Four speed controllers of 24 x 13 mm and a flight controller of 36 x 38 mm, about 30 g together and shaken at up to 4 g, need an insulating floor between the two main plates of a racing quadcopter, 2,000 times a year. Measured from the craft's middle with x forward, it stands on four 5 mm pillars with M2 threads at x −44 and 28, y ±19.5, in a space that runs from x −75 to 41 and is 50 mm wide. A push rod moves to within 1 mm of its underside, and the rod's ball link, which should stay open to view from above, works below the front edge at y −4.

About 30 g at 4 g is only 1.2 N, so insulation and price choose the material: 2 mm phenolic laminate, drilled and routed flat. Nothing may hang below it, since the rod passes 1 mm under it; the boards are therefore taped on top.

Two controllers end to end with the flight controller take 24 + 36 + 24 = 84 mm, and 102 mm of length leaves gaps for their leads. The 49 mm width takes the 38 mm board, and leaves the pillars' screws clear beside the paired speed controllers. The four holes are 2.2 mm for M2 screws.

An 11 x 11 mm notch in the front edge, centred at y −4.15, leaves the ball link in view. Two windows of 6 x 24 mm cross the middle. All outer corners have a 2 mm radius, which a router cuts in one pass.

The model, in FreeCAD:

```python
"""Tray."""

import FreeCAD as App
import Part
from FreeCAD import Vector

HALF_WIDTH = 24.5
TRAY_T = 2
TRAY_X0, TRAY_X1 = -62, 40
TRAY_NOTCH = 11  # keeps the push rod's ball link in view
TRAY_WINDOW_X, TRAY_WINDOW = (-15, 7), (6, 24)
SPACER_AT = [(x, y) for x in (-44, 28) for y in (-19.5, 19.5)]
M2_CLEAR = 2.2
BLOCK_T = 6
BLOCK_Y = HALF_WIDTH - BLOCK_T
LEVER_W = 5
NOSE_H = 0.5
END_FLOAT = 0.2
LEVER_Y = BLOCK_Y - END_FLOAT / 2 - NOSE_H - LEVER_W
BALL_W = 4.5
HORN_T = 2
FRONT_ROD_Y = -LEVER_Y + BALL_W / 2
HORN_Y = FRONT_ROD_Y + BALL_W / 2  # outer face of the servo's horn, which moves the push rod
REAR_ROD_Y = HORN_Y + HORN_T + BALL_W / 2  # the push rod at its ball link, where the notch is centred


def plate(length, width, x, y):
    """A plate of the tray's thickness, centred on x, y."""
    return Part.makeBox(length, width, TRAY_T, Vector(x - length / 2, y - width / 2, 0))


def round_corners(shape, radius):
    """The plate with all its upright edges rounded."""
    return shape.makeFillet(radius, [e for e in shape.Edges if e.BoundBox.ZLength > TRAY_T / 2])


tray = plate(TRAY_X1 - TRAY_X0, 2 * HALF_WIDTH, (TRAY_X0 + TRAY_X1) / 2, 0)
tray = tray.cut(plate(2 * TRAY_NOTCH, TRAY_NOTCH, TRAY_X1, REAR_ROD_Y))
tray = round_corners(tray, 2)

windows = [round_corners(plate(*TRAY_WINDOW, x, 0), 2) for x in TRAY_WINDOW_X]
holes = [Part.makeCylinder(M2_CLEAR / 2, TRAY_T, Vector(x, y, 0)) for x, y in SPACER_AT]

result = tray.cut(windows + holes)
Part.show(result)
```
